A quadcopter of up to 250 g lands on two front feet, each under a motor pad. Take the motor's axis at ground level as datum. The pad's underside is a level oval at z = 14.5, 14 mm wide and running from 14 mm inboard of the axis to 10.5 mm outboard. Four wells of 4.2 mm open in it on a 9 mm circle, at 45° to the oval's long axis; the motor's screws sit deep inside them. A 1.7 mm pilot for a tapping screw runs up the axis. A hard landing puts about 10 N on a foot. It must come off with a screwdriver, because it covers the motor's screws. The left and right pads are mirror images, and 200 feet are needed a year.

The four wells are already there, so two pegs in opposite ones stop the foot from turning and a single screw can hold it. The pegs are 3.7 mm across and 4 mm long, 0.25 mm free all round. They stand at 45° to the fin and the fin is symmetrical about its own plane, so the same foot fits both sides.

The foot starts as the pad's full 24.5 x 14 mm oval and sweeps down to a 7 x 4 mm sole. The sole's middle lies 8.5 mm outboard of the axis, still under the pad, so a straight landing presses the joint shut and doesn't pull on the screw. One that also drags the sole outboard, with say 4 N, does: 4 x 14.5 - 10 x 2 = 38 N mm about the pad's outer end, 10.5 mm from the screw, pull on it with 3.6 N, which its thread holds easily.

The 2.2 x 9.5 mm screw goes in from below. Its head bears at z = 11.5, at the top of a 4.7 mm well, which leaves 3 mm of plastic under it and 6.5 mm of thread in the pad.

It is sintered in PA12 with the pegs upright, so that they come out round.

CAD program (CadQuery, mm):

```python
"""Foot. Swept fin under a front pad; its two pegs stand in opposite screw wells."""

import cadquery as cq

MOTOR_PCD = 9  # standard face of 11xx to 14xx motors: 4 x M2 on a 9 mm circle
TAPPING_CLEAR = 2.6
TAPPING_WELL = 4.7
FIN_ANGLE = 45  # between the fin and the line through its two pegs
FOOT_TOP, FOOT_RIM = 14.5, 0.8
FOOT_ROWS = [(0, 5, 12, 4), (3.5, 2, 13.5, 5.5), (7, -1.5, 14, 7.5), (10.5, -6.5, 12.5, 10.5), (FOOT_TOP - FOOT_RIM, -14, 10.5, 14)]
FOOT_PEG_D, FOOT_PEG_LENGTH = 3.7, 4  # clock the foot in two of the screw wells
FOOT_SCREW_Z = 11.5  # one screw holds the foot, which comes off to free the motor's screws


def fin(rows):
    """A loft through level ovals; rows are z, from, to, thickness."""
    ovals = [
        cq.Workplane(origin=((start + end) / 2, 0, z)).ellipse((end - start) / 2, thickness / 2).val()
        for z, start, end, thickness in rows
    ]
    return cq.Workplane(obj=cq.Solid.makeLoft(ovals))


pegs = (
    cq.Workplane(origin=(0, 0, FOOT_TOP))
    .polarArray(MOTOR_PCD / 2, FIN_ANGLE, 360, 2)
    .circle(FOOT_PEG_D / 2)
    .extrude(FOOT_PEG_LENGTH)
)
screw = cq.Workplane(origin=(0, 0, FOOT_SCREW_Z))

foot = (
    fin(FOOT_ROWS)
    .faces(">Z")
    .wires()
    .toPending()
    .extrude(FOOT_RIM)
    .union(pegs)
    .edges(">Z")
    .chamfer(0.5)
    .cut(screw.circle(TAPPING_WELL / 2).extrude(-FOOT_TOP))
    .cut(screw.circle(TAPPING_CLEAR / 2).extrude(FOOT_TOP / 2, both=True))
)

result = foot
```
